Three of these idler gears share the load in the output stage of a planetary gearbox, which makes 9,000 a year. Each runs between an 18-tooth sun and a 72-tooth ring, module 0.8 and 20°, on a hardened 10 mm pin 18 mm from the gearbox axis. Two needle cages, 10 × 13 × 10, carry it, and a 16 mm washer, 1 mm thick, guides it at each end, within a carrier window 22.3 mm long. The pin force is 2,040 N at every start and 3,130 N at peak, at up to 224 rpm on the pin. Lubrication is grease for life, and the teeth are loaded on both flanks in each turn.

The centre distance gives 27 teeth. The gear's own bore is the needles' outer raceway, because a separate ring would eat into the 3.3 mm of metal between bore and tooth roots. That asks for a hard surface inside and out, so it is 16MnCr5, turned, hobbed, case-hardened and then ground in the bore to 13.02 mm.

The face is 21.4 mm, nearly the whole window. At the peak each mesh carries half of the pin force, 1,565 N, and this width keeps the contact with the sun near 1,400 MPa.

Each end has a recess 16.4 mm in diameter and 0.7 mm deep for its washer. The washers stand 0.3 mm proud, which leaves 0.3 mm of end play in the window. They are sunk deeper than that play, so they can't slip out. Between them 20 mm remains for the two needle cages. The wall over the recess is 1.6 mm at the tooth roots.

The model, in CadQuery:

```python
"""Second planet."""

from math import acos, cos, degrees, pi, radians, sin, tan
import cadquery as cq

EDGE = 0.3  # usual break of a turned edge
MODULE = 0.8
PRESSURE_ANGLE = 20
PLANET_TEETH = 27
BACKLASH, ROOT_FILLET = 0.025, 0.3  # taken off each tooth; the tip radius of hob and broach
SECOND_FACE = 21.4
PLANET_BORE = 13.02
WASHER_RECESS = 16.4
WASHER_SUNK = 0.7


def polar(radius, angle):
    return cq.Vector(radius * cos(radians(angle)), radius * sin(radians(angle)))


def flank(teeth, root, tip, thinning):
    """Points (radius, half angle of the tooth) up an involute flank."""
    pitch = MODULE * teeth / 2
    base = pitch * cos(radians(PRESSURE_ANGLE))
    involute = lambda r: tan(acos(base / r)) - acos(base / r)
    start = max(root, base)
    radii = [start + (tip - start) * k / 4 for k in range(5)]
    return [(r, degrees((pi * MODULE / 2 - thinning) / (2 * pitch) + involute(pitch) - involute(r))) for r in radii]


def toothed(teeth, root, tip, thinning):
    """An involute outline with a tooth on +X."""
    side = flank(teeth, root, tip, thinning)
    step = 360 / teeth
    start, half = side[0]
    foot, top = half + degrees(ROOT_FILLET / root), side[-1][1]
    tooth = []
    for hand in (-1, 1):
        tooth.append(cq.Edge.makeSpline([polar(r, hand * a) for r, a in side]))
        tooth.append(cq.Edge.makeTangentArc(polar(start, hand * half), polar(-1, hand * half), polar(root, hand * foot)))
    tooth.append(cq.Edge.makeThreePointArc(polar(tip, -top), polar(tip, 0), polar(tip, top)))
    tooth.append(cq.Edge.makeThreePointArc(polar(root, foot), polar(root, step / 2), polar(root, step - foot)))
    axis = cq.Vector(0, 0, 0), cq.Vector(0, 0, 1)
    return cq.Wire.assembleEdges([edge.rotate(*axis, k * step) for k in range(teeth) for edge in tooth])


def tip_diameter(teeth):
    return MODULE * (teeth + 2)


def spur(teeth):
    return toothed(teeth, MODULE * (teeth / 2 - 1.25), tip_diameter(teeth) / 2 + EDGE / 3, BACKLASH)


def planet_blank(face):
    """The turned blank, with a washer recess at each end of the bore."""
    outer, bore, recess = tip_diameter(PLANET_TEETH) / 2, PLANET_BORE / 2, WASHER_RECESS / 2
    return (
        cq.Workplane("XZ")
        .polyline([
            (outer - EDGE, 0),
            (outer, EDGE),
            (outer, face - EDGE),
            (outer - EDGE, face),
            (recess + 0.1, face),
            (recess, face - 0.1),
            (recess, face - WASHER_SUNK),
            (bore + 0.2, face - WASHER_SUNK),
            (bore, face - WASHER_SUNK - 0.2),
            (bore, WASHER_SUNK + 0.2),
            (bore + 0.2, WASHER_SUNK),
            (recess, WASHER_SUNK),
            (recess, 0.1),
            (recess + 0.1, 0),
        ])
        .close()
        .revolve(360, (0, 0, 0), (0, 1, 0))
    )


teeth = cq.Workplane("XY").add(spur(PLANET_TEETH)).toPending().extrude(SECOND_FACE)
result = planet_blank(SECOND_FACE).intersect(teeth)
```
